One half of a toy gear motor's case, 10.1 mm deep from the seam. Datum: the output axis at the seam, with y up. The outline is 22.4 mm wide from y = 11 to −25.8, with a 5 mm tab above (hole 2.8) and 3 mm mounting holes at (±8.75, −20.9). A 5.6 mm journal passes out at the datum. A 2 mm gear pin at y = −12 ends 10.1 mm from the seam, and its gear ends at 8.5. On that same axis a clamp with a 3.8 mm slot locates the case from outside. The other half brings 1.5 mm pegs at (±8.4, 8.3) and (±9.3, −24.1), and takes 2 mm screws at (±5.7, −23.2). Below, a motor 20 mm across and 15 over its flats, with a 6.1 mm front boss, has its face at y = −25.7. A strap with a 7 × 4.4 mm window hooks on at y = −32.1. The journal and the pin each carry up to 20 N. 100,000 a year.

Everything here can be reached from the seam or from outside, so the shell is moulded in ABS in a tool that opens at the seam, with 0.6° of draft and no slides. The walls are 1 mm and the floor 1.2 mm.

The output journal runs directly in the floor, in a 5.7 mm hole. Behind the hole's lead-in 0.9 mm of length remains, which at 20 N bears 20 / (5.6 × 0.9) = 4 MPa, so no bush is needed.

The gear pin ends level with the outer face, where a floor of 1.2 mm has no depth for it. The locating peg solves this. It stands 1.2 mm proud on the same axis, and the blind seat runs 0.3 mm past the pin's end into it. Inside, a low boss 4 mm across stops the gear with 0.1 mm of play.

A cross wall holds the motor's front boss, and the neck follows its flats. The strap's hook stands over a window in the neck, through which the core forms its lip. The screw heads are sunk 1.4 mm.

The model, in CadQuery:

```python
"""Deep shell."""

from math import radians, tan
import cadquery as cq

DRAFT = 0.6
SLOPE = tan(radians(DRAFT))
LEAD_IN = 0.3
INSIDE_R = 0.5
WINDOW_R = 0.4
CASE_W, CASE_T, CASE_TOP, CASE_BOTTOM, CASE_R, CASE_EDGE = 22.4, 18.8, 11, -25.8, 4, 0.7
SEAM_X = 0.7
DEEP, SHALLOW = CASE_T / 2 + SEAM_X, CASE_T / 2 - SEAM_X
CASE_WALL, CASE_FLOOR = 1, 1.2
NECK_END, NECK_FLAT = -37.2, SHALLOW
TAB_W, TAB_H, TAB_T, TAB_HOLE = 5, 5, 2.7, 2.8
MOUNT_HOLE, MOUNT_AT = 3, [(-8.75, -20.9), (8.75, -20.9)]  # TT mounting holes, 17.5 apart
CASE_SCREW_AT, CASE_BOSS = [(-5.7, -23.2), (5.7, -23.2)], 5
CASE_SCREW_CLEAR, CASE_SCREW_SEAT, CASE_SCREW_SINK = 2.1, 3.7, 1.4
PEG_D = 1.5
PEG_BOSS = 3.6
PEG_AT = [(-8.4, 8.3), (8.4, 8.3), (-9.3, -24.1), (9.3, -24.1)]
BULKHEAD, MOTOR_SEAT = -24.2, -25.6
LOCATOR_D, LOCATOR_H = 3.7, 1.2
LUG_W, LUG_Y, LUG_H, LUG_LIP, LUG_GAP = 5, -32.1, 2.3, 0.8, 1.4
LUG_WINDOW, LUG_TOP, LUG_FOOT = 1.1, 0.7, 1.7
MODULE = 0.5
PINION_TEETH = 11
WHEEL_TEETH = 37
CENTRES = MODULE * (PINION_TEETH + WHEEL_TEETH) / 2
BEARING_PLAY = 0.1
IDLER_PLAY = 0.1
THRUST_BOSS = 4
THIRD_Z = 3.3
THIRD_H = 5.2
PIN_D, PIN_L, PIN_Z, PIN_SEAT, PIN_ROOM = 2, 17.8, -7.7, 2.05, 0.3
JOURNAL_D = 5.6
MOTOR_D = 20
MOTOR_AF = 15
FRONT_BOSS = 6.1


def case_outline(inset, bottom):
    top = CASE_TOP - inset
    return (
        cq.Sketch()
        .push([(0, (top + bottom) / 2)])
        .rect(CASE_W - 2 * inset, top - bottom)
        .reset()
        .vertices(">Y")
        .fillet(CASE_R - inset)
        .reset()
    )


def cone(at, bottom_r, top_r, height, z=0):
    """An upright cone standing on z."""
    return cq.Workplane(obj=cq.Solid.makeCone(bottom_r, top_r, height, cq.Vector(at[0], at[1], z)))


def half_barrel(radius, flat, start, end, lean):
    """Half of the motor's flat-sided section on the seam, from y = start down to y = end; its ends lean in by the draft."""
    block = (
        cq.Workplane("XY", origin=(0, (start + end) / 2, 0))
        .rect(3 * radius, start - end)
        .extrude(flat, taper=lean)
    )
    return cq.Workplane("XZ", origin=(0, start, 0)).circle(radius).extrude(start - end).intersect(block)


def cradle(end):
    """The room for the 130 motor in one shell."""
    return half_barrel(MOTOR_D / 2 + 0.1, MOTOR_AF / 2 + 0.1, MOTOR_SEAT, end, DRAFT)


def shell(depth):
    """What both shells share. The seam is z = 0, the output axis is z, and the neck points to -y."""
    floor = depth - CASE_FLOOR
    tab_y = CASE_TOP + TAB_H / 2
    tab = (
        cq.Workplane("XY", origin=(0, tab_y - 0.25, 0))
        .box(TAB_W, TAB_H + 0.5, TAB_T / 2, centered=(True, True, False))
        .edges("|Z")
        .fillet(WINDOW_R)
        .cut(cq.Workplane("XY", origin=(0, tab_y, 0)).circle(TAB_HOLE / 2).extrude(TAB_T / 2))
    )
    case = (
        cq.Workplane("XY")
        .placeSketch(case_outline(0, CASE_BOTTOM))
        .extrude(depth, taper=DRAFT)
        .faces(">Z")
        .edges("not <Y")
        .fillet(CASE_EDGE)
        .union(half_barrel(CASE_W / 2 - 0.1, NECK_FLAT, CASE_BOTTOM + 0.5, NECK_END, DRAFT))
        .union(tab)
    )

    # the gear room, less the bosses in its corners
    room = (
        cq.Workplane("XY")
        .placeSketch(case_outline(CASE_WALL, BULKHEAD))
        .extrude(floor, taper=DRAFT)
        .faces(">Z")
        .edges()
        .fillet(INSIDE_R)
    )
    for places, diameter in ((MOUNT_AT + CASE_SCREW_AT, CASE_BOSS), (PEG_AT, PEG_BOSS)):
        for at in places:
            room = room.cut(cone(at, diameter / 2, diameter / 2 + SLOPE * floor, floor))

    front_boss = (
        cq.Workplane("XZ", origin=(0, (BULKHEAD + MOTOR_SEAT) / 2, 0))
        .circle(FRONT_BOSS / 2 + 0.05)
        .extrude(1, both=True)
    )
    case = case.cut(room).cut(cradle(NECK_END - 1)).cut(front_boss)
    for at in MOUNT_AT:
        case = case.cut(cone(at, (MOUNT_HOLE + SLOPE * depth) / 2, (MOUNT_HOLE - SLOPE * depth) / 2, depth))

    journal = cq.Workplane("XY", origin=(0, 0, floor)).circle((JOURNAL_D + BEARING_PLAY) / 2).extrude(CASE_FLOOR)
    case = case.cut(journal).edges(cq.selectors.NearestToPointSelector((0, 0, floor))).chamfer(LEAD_IN)

    # hook for the strap, over a window that lets the core form its lip
    lug = (
        cq.Workplane("YZ", origin=(0, LUG_Y, NECK_FLAT))
        .polyline([(0, 0), (0, LUG_GAP), (LUG_LIP, LUG_GAP), (LUG_LIP, LUG_H), (-LUG_TOP, LUG_H), (-LUG_FOOT, 0)])
        .close()
        .extrude(LUG_W / 2, both=True)
    )
    window = (
        cq.Workplane("XY", origin=(0, LUG_Y + LUG_WINDOW / 2, NECK_FLAT))
        .rect(LUG_W, LUG_WINDOW)
        .extrude(-2 * CASE_WALL)
    )
    return case.union(lug).cut(window)


floor, thrust = DEEP - CASE_FLOOR, THIRD_Z + THIRD_H + IDLER_PLAY
locator = (
    cq.Workplane("XY", origin=(0, -CENTRES, DEEP))
    .circle(LOCATOR_D / 2)
    .extrude(LOCATOR_H)
    .faces(">Z")
    .edges()
    .fillet(LEAD_IN)
)
pin_plane = cq.Workplane("XY", origin=(0, -CENTRES, thrust))
case = (
    shell(DEEP)
    .union(locator)
    .union(pin_plane.circle(THRUST_BOSS / 2).extrude(floor - thrust))
    .cut(pin_plane.circle(PIN_SEAT / 2).extrude(PIN_Z + PIN_L + PIN_ROOM - thrust))
    .cut(cone((0, -CENTRES), PIN_D / 2 + LEAD_IN, PIN_D / 2, LEAD_IN, thrust))
)
for at in PEG_AT:
    case = case.cut(cone(at, PEG_D / 2 + 0.07, PEG_D / 2 + 0.07 - SLOPE * floor, floor))
for at in CASE_SCREW_AT:
    case = case.cut(cone(at, CASE_SCREW_CLEAR / 2 + SLOPE * DEEP, CASE_SCREW_CLEAR / 2, DEEP))
case = case.cut(
    cq.Workplane("XY", origin=(0, 0, DEEP))
    .pushPoints(CASE_SCREW_AT)
    .circle(CASE_SCREW_SEAT / 2)
    .extrude(-CASE_SCREW_SINK)
)

result = case
```
